- Right half, seen from ahead, of a free-flooding nose fairing that shields two cameras and carries a sonar head. The left half is its mirror image, glued on at the plane x = 0.
- Datum: the point midway between the cameras' front faces. x to the right seen from ahead, f forward, u up.
- Camera: 44 mm across, axis at x 48, looking forward and 30° down. Nothing may block its view below.
- Sonar: 290 g, stands at u 62, f 52, on M4 screws at x ±29.5.
- Rail above: underside at u −12, 20 mm wide at x 100, ending at f −68. M4 screws at f −75 and −88.
- Shell: begins just above u 62.
- Spare camera and sonar cable, 6 mm with 14 mm plugs, must hang out at the side.
- Sea water, bumps. Five a year, no tooling.

Five a year with no tooling, and a curved skin with inside shelves, point to sintered PA12, filled and painted. The print needs no draft, so openings can flare in any direction.

The skin is 3 mm thick. Where screws pull, it grows to 8 mm: a deck under the sonar and a shelf under the rail, each with 5 mm holes for pressed-in M4 inserts.

The window is 156 x 46 mm across both halves, which leaves 8 mm beside each camera and 1 mm above and below. It widens outward over 70 mm, by only 8 mm at the brow but 64 mm at the sill, so the view opens about 42° below the camera's axis. A lower slot with a keel on its sill runs under it.

A 34 x 84 mm opening in the cheek lets the cables and their plugs out. Small holes near the top vent air. A 1 mm deep rebate marks the glued seam, and an ear stands out at the back.

The part in CadQuery (millimetres):

```python
"""Nose right. The brief's datum is at (0, -440, 762) here; f runs toward -y and u toward +z."""

import math
import cadquery as cq

RAIL_X = 100
RAIL_W = 20
RAIL_Z = 750
RAIL_YS = (-372, 440)
NOSE_TOP, NOSE_BACK, NOSE_WALL, NOSE_DECK = 824, -345, 3, 8
NOSE_LINES = [
    (NOSE_TOP, [(30, -529), (93, -474), (133, -395), (139, -340), (139, -260), (40, -260)]),
    (800, [(30, -522), (93, -470), (133, -395), (139, -340), (139, -260), (40, -260)]),
    (750, [(34, -487), (96, -458), (131, -395), (137, -340), (137, -260), (40, -260)]),
    (700, [(36, -455), (94, -438), (127, -392), (133, -340), (133, -260), (40, -260)]),
    (654, [(34, -430), (88, -418), (118, -385), (126, -340), (126, -264), (40, -264)]),
    (650, [(16, -385), (40, -380), (56, -365), (60, -340), (60, -300), (24, -300)]),
]
EAR, EAR_BLEND = [(128, 712), (128, 819), (171, 819), (171, 785)], [(146, 760), (131, 712)]
EAR_VENT, NOSE_SEAM, SLOT_KEEL = (-372, 785), (1, 1), (30, 7)
EAR_T, NOSE_BOLT_YS = 18, (-352, -365)
CAMERA_AT = (0, -440, 762)
CAMERA_DIP = 30
NOSE_WINDOW, NOSE_SLOT, NOSE_SLOT_V, CHEEK, CHEEK_AT = (156, 46), (132, 12), -87, (34, 84), (106, -60)
MOUTH_DEPTH, WINDOW_FLARE, SLOT_FLARE = 70, (4, 8, 64), (18, 2, 56)  # to each side, at the brow and at the sill
SONAR_Y = -492
SONAR_BOLT_X = 29.5


def mirrored(half):
    return [*half, *((-x, y) for x, y in reversed(half))]


def oblong(length, width, radius):
    return cq.Sketch().rect(length, width).vertices().fillet(radius)


def block(xs, ys, zs):
    size = (xs[1] - xs[0], ys[1] - ys[0], zs[1] - zs[0])
    return cq.Workplane("XY").box(*size, centered=False).translate((xs[0], ys[0], zs[0]))


def faired(points, steps, closed):
    """Points on the cubic B-spline that the given ones control."""
    p = [points[-1], *points, *points[:2]] if closed else [points[0] * 2 - points[1], *points, points[-1] * 2 - points[-2]]
    spots = [(k, i / steps) for k in range(len(p) - 3) for i in range(steps)] + ([] if closed else [(len(p) - 4, 1)])
    return [
        (p[k] * (1 - t) ** 3 + p[k + 1] * (3 * t ** 3 - 6 * t * t + 4) + p[k + 2] * (3 * t * (1 + t - t * t) + 1) + p[k + 3] * t ** 3) * (1 / 6)
        for k, t in spots
    ]


def faired_rings(lines):
    rings = [faired([cq.Vector(x, y, z) for x, y in mirrored(half)], 3, True) for z, half in lines]
    return list(zip(*(faired(list(rib), 4, False) for rib in zip(*rings))))


def loop_through(points):
    """A smooth closed line, in two halves that meet at the same slope."""
    half, closed = len(points) // 2, [*points, *points[:2]]

    def slopes(start):
        return [(closed[k + 1] - points[k - 1]) * 0.5 for k in (start, start + half)]

    return cq.Wire.assembleEdges([
        cq.Edge.makeSpline(closed[k:k + half + 1], tangents=slopes(k), parameters=list(range(half + 1)), scale=False)
        for k in (0, half)
    ])


def ring_normal(rings, i, j):
    row = rings[i]
    along = row[(j + 1) % len(row)] - row[j - 1]
    return along.cross(rings[min(i + 1, len(rings) - 1)][j] - rings[max(i - 1, 0)][j]).normalized()


def skin(lines, wall=0.0):
    """A smooth solid lofted from an open rim to a small flat crown; with a wall, the room inside it."""
    rings = faired_rings(lines)
    if wall:
        way = math.copysign(1, lines[-1][0] - lines[0][0])
        inner = [[p - ring_normal(rings, i, j) * (wall * way) for j, p in enumerate(row)] for i, row in enumerate(rings)]
        inner[0] = [cq.Vector(p.x, p.y, lines[0][0]) for p in inner[0]]
        inner[-1] = [cq.Vector(p.x, p.y, lines[-1][0] - way * wall) for p in inner[-1]]
        rings = inner
    return cq.Workplane(obj=cq.Solid.makeLoft([loop_through(row) for row in rings]))


CAMERA_PLANE = cq.Plane(
    origin=CAMERA_AT,
    xDir=(1, 0, 0),
    normal=(0, -math.cos(math.radians(CAMERA_DIP)), -math.sin(math.radians(CAMERA_DIP))),
)


def camera_plane(offset):
    return cq.Workplane(CAMERA_PLANE).workplane(offset=offset)


def mouth(size, v, start, flare, wall=0.0):
    """An opening of the nose that widens outward, to a brow above and a long sill below."""
    side, brow, sill = flare
    length, width, radius = size[0] + 2 * wall, size[1] + 2 * wall, 0.42 * size[1] + wall
    near = oblong(length, width, radius)
    far = oblong(length + 2 * side, width + brow + sill, radius + side)
    return (
        camera_plane(start)
        .placeSketch(
            near.moved(cq.Location((0, v, 0))),
            far.moved(cq.Location((0, v + (brow - sill) / 2, MOUTH_DEPTH))),
        )
        .loft(ruled=True)
    )


room = (
    skin(NOSE_LINES, NOSE_WALL)
    .cut(mouth(NOSE_WINDOW, 0, -6, WINDOW_FLARE, NOSE_WALL + 1))
    .cut(mouth(NOSE_SLOT, NOSE_SLOT_V, 8, SLOT_FLARE, NOSE_WALL + 1))
    .cut(block((-200, 200), (-600, SONAR_Y + 36), (NOSE_TOP - NOSE_DECK, NOSE_TOP + 5)))  # deck under the sonar
    .cut(block((RAIL_X - RAIL_W / 2, 200), (RAIL_YS[0], 0), (RAIL_Z - NOSE_DECK, RAIL_Z)))  # shelf under the rail
)

ear = (
    cq.Workplane("XZ", origin=(0, NOSE_BACK + 5, 0))
    .polyline([EAR_BLEND[1], *EAR])
    .threePointArc(*EAR_BLEND)
    .close()
    .extrude(EAR_T + 5)
    .edges("|Y and >X")
    .fillet(3)
)

# a keel on its sill narrows it in the middle
keel_outline = camera_plane(6).center(0, NOSE_SLOT_V - NOSE_SLOT[1] / 2).ellipse(*SLOT_KEEL).val()
keel_way = (CAMERA_PLANE.zDir - CAMERA_PLANE.yDir * 1.1).normalized()
keel = cq.Solid.extrudeLinear(keel_outline, [], keel_way * MOUTH_DEPTH)
slot = mouth(NOSE_SLOT, NOSE_SLOT_V, 7, SLOT_FLARE).cut(keel)

cheek = (
    camera_plane(-47)
    .placeSketch(oblong(*CHEEK, 15).moved(cq.Location((*CHEEK_AT, 0))))
    .extrude(47 + 60)
)

part = (
    skin(NOSE_LINES)
    .union(ear)
    .cut(room)
    .intersect(block((0, 200), (-600, NOSE_BACK), (600, NOSE_TOP + 5)))
    .cut(mouth(NOSE_WINDOW, 0, -7, WINDOW_FLARE))
    .cut(slot)
    .cut(cheek)
)

for v, d in ((70, 7), (40, 3)):  # air vents
    part = part.cut(camera_plane(70).moveTo(27, v).circle(d / 2).extrude(-36))
part = part.cut(cq.Workplane("YZ", origin=(EAR[-1][0], 0, 0)).moveTo(*EAR_VENT).circle(4 / 2).extrude(-50))

for x, y, z in [(SONAR_BOLT_X, SONAR_Y, NOSE_TOP), *((RAIL_X, y, RAIL_Z) for y in NOSE_BOLT_YS)]:
    part = part.cut(cq.Workplane("XY", origin=(x, y, z)).circle(5 / 2).extrude(-NOSE_DECK))

width, depth = NOSE_SEAM
for joint in part.faces("<X").vals():  # the seam between the halves is a rebate
    outer, inner = (joint.translate(CAMERA_PLANE.zDir * (s * depth)) for s in (1, -1))
    for strip in outer.cut(inner).Faces():
        part = part.cut(cq.Solid.extrudeLinear(strip, cq.Vector(width / 2, 0, 0)))

result = part
```
